- Shuts the cable opening in the floor of an electrical cabinet against conductive metal dust.
- Opening: 70 mm round, in a flat painted steel floor. Datum at its centre.
- Two finished cable bundles stand in it: 28 mm thick at (-8, -13) and 24 mm thick at (13, 14). Each is a sleeve round loose cables, four of 11 mm in the thicker one.
- It must be renewable when the cables' plugs are on, so nothing can be threaded over the ends.
- No load but the weight of the seal and small movements of the cables.
- Warm air inside, some oil mist from the workshop.
- 40 a year.

The seal has to go round cables that are already complete, so it must open. I make it a flat disc of 6 mm chloroprene rubber, which stands oil mist and bends open by hand. Water-jet cutting from sheet suits 40 a year, with no mould. The sheet must not go on a laser: burning chloroprene gives off hydrogen chloride, which is poisonous and corrodes the machine.

The disc is 100 mm across and so laps the opening by 15 mm all round, a wide enough band to glue to the floor. Two holes of 28 and 24 mm sit where the bundles stand and match their thickness, so the rubber lies close without crushing them. About 8 mm of rubber remains between them. From each hole a 0.5 mm slit runs outward to the rim. The slits go separate ways, so each bundle is slipped in by itself and the disc stays in one piece. The slits are 0.5 mm gaps and stay open if the disc is glued down as it lies, so their edges are coated with contact glue too and pressed together before the disc goes down.

The disc alone does not keep the dust out, as it can't reach the gaps between the cables of a bundle. Four 11 mm cables fill only 380 of the 616 mm2 in the larger hole. So soft sealing putty, of a non-setting and non-conducting kind made for cable entries, is worked in between the cables of both bundles just above the disc, 20 mm high, and spread over the cut ends of the sleeves onto the rubber. For this I ask the cables' designer to leave a 30 mm break in each sleeve, from the disc's upper face upward. In the holes the sleeves stay on, so the 28 and 24 mm still fit. To renew the seal, the putty is pulled off and the old disc is cut open along its slits.

The model, in build123d:

```python
"""Entry seal. Slit, so that it goes round the finished bundles; the slits are then glued shut, and putty fills the gaps between the cables."""

from itertools import pairwise
from build123d import *

X, Y, Z = Vector(1, 0, 0), Vector(0, 1, 0), Vector(0, 0, 1)
CUT = Mode.SUBTRACT


def frame(origin, z, x=None):
    """A place whose z axis points along z."""
    return Location(Plane(origin, x_dir=x or (Y if abs(z.X) > 0.9 else X), z_dir=z))


def within(frames, places):
    return [f * p for f in frames for p in places]


def raised(places, height):
    return within(places, [Pos(0, 0, height)])


ENTRY_SEAL_D, ENTRY_SEAL_T, ENTRY_SLIT, ENTRY_WAYS = 100, 6, 0.5, {"servo": (Pos(-8, -13), 28), "field": (Pos(13, 14), 24)}  # shuts the floor round both bundles


def rod(d, z0, z1, at=(Pos(),), mode=Mode.ADD):
    """A cylinder on the z axis of each place."""
    with Locations(*raised(at, (z0 + z1) / 2)):
        Cylinder(d / 2, abs(z1 - z0), mode=mode)


def prism(outline, z0, z1, plane=Plane.XY, radius=0, mode=Mode.ADD):
    """A polygon, its corners rounded, extruded between two heights over the plane."""
    if sum(a[0] * b[1] - a[1] * b[0] for a, b in pairwise([*outline, outline[0]])) < 0:
        outline = outline[::-1]
    with BuildSketch(plane.offset(z0)) as sketch:
        Polygon(*outline, align=None)
        if radius:
            fillet(sketch.vertices(), radius)
    extrude(sketch.sketch, z1 - z0, dir=plane.z_dir, mode=mode)


def oblong(w, h, x=0, y=0):
    return [(x - w / 2, y - h / 2), (x + w / 2, y - h / 2), (x + w / 2, y + h / 2), (x - w / 2, y + h / 2)]


with BuildPart() as part:
    rod(ENTRY_SEAL_D, 0, ENTRY_SEAL_T)
    for at, d in ENTRY_WAYS.values():
        rod(d, 0, ENTRY_SEAL_T, [at], CUT)
        prism(oblong(ENTRY_SEAL_D, ENTRY_SLIT, ENTRY_SEAL_D / 2), 0, ENTRY_SEAL_T, Plane(frame(at.position, Z, at.position)), mode=CUT)

result = part.part
```
